- First gear of a toy rotor drive, on the shaft of a brushed motor that runs up to 43,000 rpm.
- Datum: the motor's face; heights count along its shaft.
- Shaft: 1.5 mm, knurled, ends at 7.2 mm.
- Mate: an acetal gear of 59 teeth, module 0.4, 20° pressure angle, profile shift -0.475, at 14.0 mm centres; its teeth span 4.3 to 6.9 mm.
- Reduction wanted: between 5 and 5.5 to 1.
- Room: screw heads below 2.3 mm, a roof at 8.3 mm, and under it the pads of two cover screws, which reach over the edge of the teeth at 7.4 mm.
- Peak tooth force 3 N, when the current limit acts.
- Splashed with fresh water, warm from the motor, no grease refills.
- 200,000 a year.

The 14.0 mm centres and module 0.4 make 70 teeth in all, so 59 on the mate leave 11 here: 5.36 to 1. Eleven teeth would be undercut at their roots. A profile shift of +0.35 removes nearly all of that, and -0.35 on the mate would balance it, so the centres stay as they are. The mate has -0.475: the other 0.125 × 0.4 = 0.05 mm is room for both gears to swell when they are warm and damp.

I mould it in PA6. It runs quietly against acetal, better than acetal on itself, and at 200,000 a year a moulded tooth costs far less than a cut brass one. At 3 N the root stress is about 3 / (2.6 × 0.4 × 0.3) = 10 MPa, which warm nylon carries.

The pinion is 3.4 mm wide, from 3.8 to 7.2 mm, so it overlaps the mate's face at both ends and small errors in height don't matter to the mesh. Upward there is less to spare: the screw pads are 7.4 - 7.2 = 0.2 mm above its top, and the motor's end play comes out of that too, so it is pressed on flush with the shaft's end and no higher. The bore is 1.45 mm, pressed onto the knurled shaft. About 1.1 mm of nylon remains between bore and tooth roots.

The part in build123d (millimetres):

```python
"""Rotor pinion. z counts from its lower end, which sits 3.8 mm above the motor's face."""

import math
from build123d import *

DRAFT = 0.7
ROTOR_MODULE = 0.4
PINION_TEETH = 11
SHIFT = 0.35
MOTOR_SHAFT = 1.5
PINION_W = 3.4


def cone(d, z0, z1, at=(0, 0), draft=DRAFT, on=Plane.XY):
    """A round solid, d across at z0, that narrows toward z1 by its draft."""
    base = Plane(on.from_local_coords((*at, z0)), on.x_dir, on.z_dir * math.copysign(1, z1 - z0))
    length = abs(z1 - z0)
    if not draft:
        return Solid.make_cylinder(d / 2, length, base)
    return Solid.make_cone(d / 2, d / 2 - length * math.tan(math.radians(draft)), length, base)


def holes(d, z0, z1, places=((0, 0),), draft=0, on=Plane.XY):
    add([cone(d, z0, z1, at, draft, on) for at in places], mode=Mode.SUBTRACT)


def gear_outline(module, teeth, shift):
    """Involute teeth of 20 degrees with a moulding's backlash, the first centred on +x."""
    pitch, pressure = module * teeth / 2, math.radians(20)
    base, root, tip = pitch * math.cos(pressure), pitch - module * (1.25 - shift), pitch + module * (0.95 + shift)
    involute = lambda r: math.tan(a := math.acos(min(base / r, 1))) - a
    half = lambda r: (math.pi / 2 + 2 * shift * math.tan(pressure) - 0.1) / teeth + involute(pitch) - involute(r)
    at = lambda r, a: Vector(r * math.cos(a), r * math.sin(a))
    start = max(base, root + 0.1 * module)
    radii, flanks = (start, (2 * start + tip) / 3, tip), []
    for k in range(teeth):
        a = k * math.tau / teeth
        flanks.append([at(root, a - half(root)), *(at(r, a - half(r)) for r in radii), *(at(r, a + half(r)) for r in radii[::-1]), at(root, a + half(root))])
    edges = []
    for k, p in enumerate(flanks):
        edges.append(Edge.make_line(flanks[k - 1][7], p[0]))
        if base > root + 0.1 * module:
            edges += [Edge.make_line(p[0], p[1]), Edge.make_three_point_arc(*p[1:4]), Edge.make_line(p[3], p[4]), Edge.make_three_point_arc(*p[4:7]), Edge.make_line(p[6], p[7])]
        else:
            edges += [Edge.make_three_point_arc(p[0], p[2], p[3]), Edge.make_line(p[3], p[4]), Edge.make_three_point_arc(p[4], p[5], p[7])]
    return Face(Wire(edges))


with BuildPart() as pinion:
    extrude(gear_outline(ROTOR_MODULE, PINION_TEETH, SHIFT), amount=PINION_W, dir=(0, 0, 1))
    holes(MOTOR_SHAFT - 0.05, 0, PINION_W)

result = pinion.part
```
